Between a pressed-steel handwheel and the shaft it turns there has to be a solid boss. The shaft is 10 mm round with an 8 mm square on its end. Measured back from the wheel's outer face, the square starts at 1 mm and ends at a shoulder at 17.5 mm. The wheel's sheet is 1.5 mm thick with a 15.2 mm centre hole and is flat out to about 18 mm radius; an M5 screw and a washer on the outer face pull everything against the shoulder. The worst torque is 7.1 Nm, from a 95 N pull at 75 mm. The boss must become one piece with the wheel. Yearly need: 3,000.

Sheet 1.5 mm thick is too thin to drive a square, so the hub gives the torque some length. I turn it from S235 bar, which welds readily to the wheel's steel, and broach an 8.1 mm square right through, so the broach has a free exit.

The body is 24 mm across and 16 mm long and ends on the shaft's shoulder. A 15 mm spigot, 1.5 mm long, centres the wheel for welding and finishes flush with its face, so the washer lies flat. The shaft's end stays 1 mm below that face, so the screw clamps the hub and not the shaft.

The square bears over 16.5 mm. With the pressure rising toward the edges of the four flats, 7.1 Nm gives about 37 MPa, well within mild steel. The wall at the socket's corners is 6.3 mm in the body and 1.8 mm in the spigot. Black paint covers hub and wheel together, with the socket plugged: a coat of 0.05 mm on each flat would use up its 0.1 mm of play on the shaft.

The model, in CadQuery:

```python
"""Handwheel hub."""

import cadquery as cq

SHAFT_SQUARE = 8
HANDWHEEL_T = 1.5
HUB_D = 24
HUB_L = 16
HUB_SPIGOT = 15
HUB_SOCKET = SHAFT_SQUARE + 0.1

HUB_OUTLINE = [
    (HUB_D / 2 - 1, -HUB_L - HANDWHEEL_T),
    (HUB_D / 2, 1 - HUB_L - HANDWHEEL_T),
    (HUB_D / 2, -HANDWHEEL_T),
    (HUB_SPIGOT / 2, -HANDWHEEL_T),
    (HUB_SPIGOT / 2, 0),
]

hub = (
    cq.Workplane("XZ")
    .polyline([(0, HUB_OUTLINE[0][1]), *HUB_OUTLINE, (0, 0)])
    .close()
    .revolve(360, (0, 0), (0, 1))
    .cut(cq.Workplane("XY").box(HUB_SOCKET, HUB_SOCKET, 3 * HUB_L))
)

result = hub
```
